Design the roof over a robot car's electronics deck, 200 a year. From the deck's top, midway between the axles, x runs sideways, y rearward, z up. The deck has M4 threads at (±77, −114) and (±83, 75). Below stand a scanner, 72 mm across and 56.4 high at y −110.5, looking out at z 46 with 220 degrees to be kept free in front, and a warm computer, 90 x 92 and 52 high, at y 72. On top, at z 62, go a camera turntable at y −54.5 (44 mm spigot, four M4 on radius 34.5, 0.5 kg), a 60 mm fan at y 40 (M3 on 50 x 50) with its cowl (M3 on 94 x 74), and a display bracket (M4 at x 0 and ±50, y 112, 0.4 kg). Leads rise through grommets at (−30, −17), for a slot 20 x 9, and at (−36.5, 40), for a 9 mm hole.

A light table with many holes suits 2 mm 5052-H32, laser-cut and folded in one piece. The sides lean out from 75.5 mm at the top to 94 at the deck, which widens the stance, and their feet turn inward over the deck's threads. The top has its full width from y −76, but the sides' folds start only at y −58, each with a relief, and the top runs on flat ahead of them. A fold from y −76 would give each side a tip that starts only 3.7 mm high in its first 18 mm, and 2 mm sheet needs about 8.5 mm to rest on a 12 mm die.

The scanner decides the front. There the sides are less than 20 mm high, and the top reaches over the scanner as a cantilever, 3.6 mm above it. The sides reach scanning height only from y −60, 80 mm out. Seen from the scanner that is 32 degrees behind straight sideways, so 2 x (90 + 32) = 244 degrees stay free.

Each side has a large window, through which a key reaches the rear screws, and four slots; with the 56 mm opening under the fan they let air pass. Two millimetres are too thin to tap, so holes for pressed-in nuts take turntable, fan and cowl. The display's screws pass through to nuts.

The part in CadQuery (millimetres):

```python
"""Roof. Here z runs from the floor: the deck's top, the brief's z 0, is at z = 216.5."""

import math
import cadquery as cq

SIDES = (1, -1)
CLEARANCE = {2.5: 2.9, 3: 3.4, 4: 4.5, 5: 5.5, 6: 6.6, 8: 9}
CLINCH = {2.5: (4.2, 6.3, 1.5), 3: (4.2, 6.3, 1.5), 4: (5.4, 7.9, 2)}  # hole, body, height
DECK_T = 2
DECK_Z = 216.5
ROOF_Z, ROOF_X, ROOF_FOOT_X, ROOF_Y, ROOF_NOSE_X = 278.5, 75.5, (68, 94), (-156, 127.5), 45
ROOF_SCREWS = [(s * x, y) for s in SIDES for x, y in ((77, -114), (83, 75))]  # the rear pair is reached through the side windows, ahead of the screen
ROOF_SHOULDER_Y = -76  # the top has its full width from here, and is flat as far as the sides' folds
ROOF_SIDE = [(-58, ROOF_Z), (ROOF_Y[1], ROOF_Z), (148, 229), (148, DECK_Z), (-126, DECK_Z), (-121, 227.5, 5), (-64.5, 235.5, 8)]  # the fold starts at the first corner, with no low tip that would miss the die
ROOF_WINDOW = [(-43, 230, 2), (-38.5, 244.5, 3), (46, 244.5, 2), (50.5, 268.5, 3), (108.5, 268.5, 3), (126, 230, 2)]
VENTS, VENT_Y, VENT_Z, VENT_PITCH, VENT, VENT_LEAN = 4, -27.5, 259.5, 20.5, (19, 9.5), 15
PAN_Y = -54.5
DRUM_SPIGOT = 44
PAN_SCREW_CIRCLE = 34.5
FAN_Y = 40
FAN = 60
FAN_HOLES = 50
COWL_SCREWS = (94, 74)
STAND_SCREW = (50, 112)
ROOF_LEADS = {"camera": (-30, -17), "fan": (-36.5, FAN_Y)}
CAMERA_SLOT, FAN_LEAD_D = (20, 9), 9


def grid(size, centre=(0, 0)):
    """The four corners of a hole pattern."""
    return [(centre[0] + i * size[0] / 2, centre[1] + j * size[1] / 2) for i in SIDES for j in SIDES]


def ring(radius, count, start=0, centre=(0, 0)):
    turns = [math.radians(start + 360 * k / count) for k in range(count)]
    return [(centre[0] + radius * math.cos(a), centre[1] + radius * math.sin(a)) for a in turns]


def both_sides(half):
    """A closed outline from its half at x > 0."""
    return half + [(-p[0], *p[1:]) for p in reversed(half)]


def sheet(plane, corners):
    """Flat sheet with its outside on a plane, from corners (x, y) or (x, y, radius)."""
    points = [c[:2] for c in corners]
    face = cq.Sketch().polygon(points + points[:1])
    for x, y, *radius in corners:
        if radius:
            face = face.reset().vertices(cq.selectors.NearestToPointSelector((x, y, 0))).fillet(radius[0])
    return cq.Workplane(plane).placeSketch(face.reset()).extrude(-DECK_T)


def bend(x, z, start, end, y):
    """A bend about the line at x, z between two angles, with inner radius DECK_T, over the range y."""
    def at(radius, angle):
        return x + radius * math.cos(angle), z + radius * math.sin(angle)

    middle = (start + end) / 2
    return (
        cq.Workplane("XZ", origin=(0, y[0], 0))
        .moveTo(*at(DECK_T, start))
        .lineTo(*at(2 * DECK_T, start))
        .threePointArc(at(2 * DECK_T, middle), at(2 * DECK_T, end))
        .lineTo(*at(DECK_T, end))
        .threePointArc(at(DECK_T, middle), at(DECK_T, start))
        .close()
        .extrude(y[0] - y[1])
    )


PAN_SCREWS = ring(PAN_SCREW_CIRCLE, 4, 45, (0, PAN_Y))
FAN_SCREWS = grid((FAN_HOLES, FAN_HOLES), (0, FAN_Y))
COWL_SCREW_AT = grid(COWL_SCREWS, (0, FAN_Y))
STAND_SCREWS = [(k * STAND_SCREW[0], STAND_SCREW[1]) for k in (-1, 0, 1)]

# The leaning wall, and how far its bends reach from the sharp corners
rise, run = ROOF_Z - DECK_Z, ROOF_FOOT_X[1] - ROOF_X
slant, lean = math.hypot(rise, run), math.atan2(run, rise)
top_setback = 2 * DECK_T * math.tan((math.pi / 2 - lean) / 2)
foot_setback = 2 * DECK_T * math.tan((math.pi / 2 + lean) / 2)
wall = cq.Plane(origin=(ROOF_X, 0, ROOF_Z), xDir=(0, 1, 0), normal=(rise, 0, run))


def flat(y, z, *radius):
    """A corner of the side view, laid on the leaning wall."""
    return (y, (z - ROOF_Z) * slant / rise, *radius)


toe, heel = ROOF_SIDE[4][0], ROOF_SIDE[3][0]
fold_y, fold_x = ROOF_SIDE[0][0], ROOF_X - top_setback

# Top, with a relief ahead of each fold
top = sheet(
    cq.Plane(origin=(0, 0, ROOF_Z), xDir=(1, 0, 0), normal=(0, 0, 1)),
    both_sides([
        (ROOF_NOSE_X, ROOF_Y[0], 14),
        (ROOF_X, ROOF_SHOULDER_Y),
        (ROOF_X, fold_y - DECK_T),
        (fold_x - DECK_T, fold_y - DECK_T),
        (fold_x - DECK_T, fold_y),
        (fold_x, fold_y),
        (fold_x, ROOF_Y[1]),
    ]),
)
top = (
    top.pushPoints([(0, PAN_Y)]).hole(DRUM_SPIGOT + 0.3)
    .pushPoints([(0, FAN_Y)]).hole(FAN - 4)
    .pushPoints([(s * ROOF_LEADS["camera"][0], ROOF_LEADS["camera"][1]) for s in SIDES])
    .slot2D(*CAMERA_SLOT).cutBlind(-DECK_T)
    .pushPoints([ROOF_LEADS["fan"]]).hole(FAN_LEAD_D)
    .pushPoints(PAN_SCREWS).hole(CLINCH[4][0])
    .pushPoints(STAND_SCREWS).hole(CLEARANCE[4])
    .pushPoints(FAN_SCREWS + COWL_SCREW_AT).hole(CLINCH[3][0])
)

# Side wall between its two bends, with the window and the vents
between_bends = (
    cq.Workplane(wall)
    .moveTo(0, -(top_setback + slant - foot_setback) / 2)
    .rect(400, slant - top_setback - foot_setback)
    .extrude(-DECK_T)
)
side = (
    sheet(wall, [flat(*c) for c in ROOF_SIDE])
    .intersect(between_bends)
    .cut(sheet(wall, [flat(*c) for c in ROOF_WINDOW]))
    .pushPoints([flat(VENT_Y + k * VENT_PITCH, VENT_Z) for k in range(VENTS)])
    .slot2D(*VENT, 90 - VENT_LEAN)
    .cutBlind(-DECK_T)
)

# Foot, and the bends; the lower bend starts where the wall's sloping front edge meets it
foot_x = ROOF_FOOT_X[1] - foot_setback
front_y, front_z = ROOF_SIDE[5][:2]
bend_toe = toe + (front_y - toe) * foot_setback * rise / slant / (front_z - DECK_Z)
foot = (
    cq.Workplane("XY", origin=(ROOF_FOOT_X[0], toe, DECK_Z))
    .box(foot_x - ROOF_FOOT_X[0], heel - toe, DECK_T, centered=False)
    .edges("|Z and <X")
    .fillet(3)
)
side = (
    side
    .union(bend(fold_x, ROOF_Z - 2 * DECK_T, math.pi / 2, lean, (fold_y, ROOF_Y[1])))
    .union(bend(foot_x, DECK_Z + 2 * DECK_T, lean, -math.pi / 2, (bend_toe, heel)))
    .union(foot)
)

screw_holes = (
    cq.Workplane("XY", origin=(0, 0, DECK_Z))
    .pushPoints(ROOF_SCREWS)
    .circle(CLEARANCE[4] / 2)
    .extrude(DECK_T)
)
result = top.union(side).union(side.mirror("YZ")).cut(screw_holes)
```
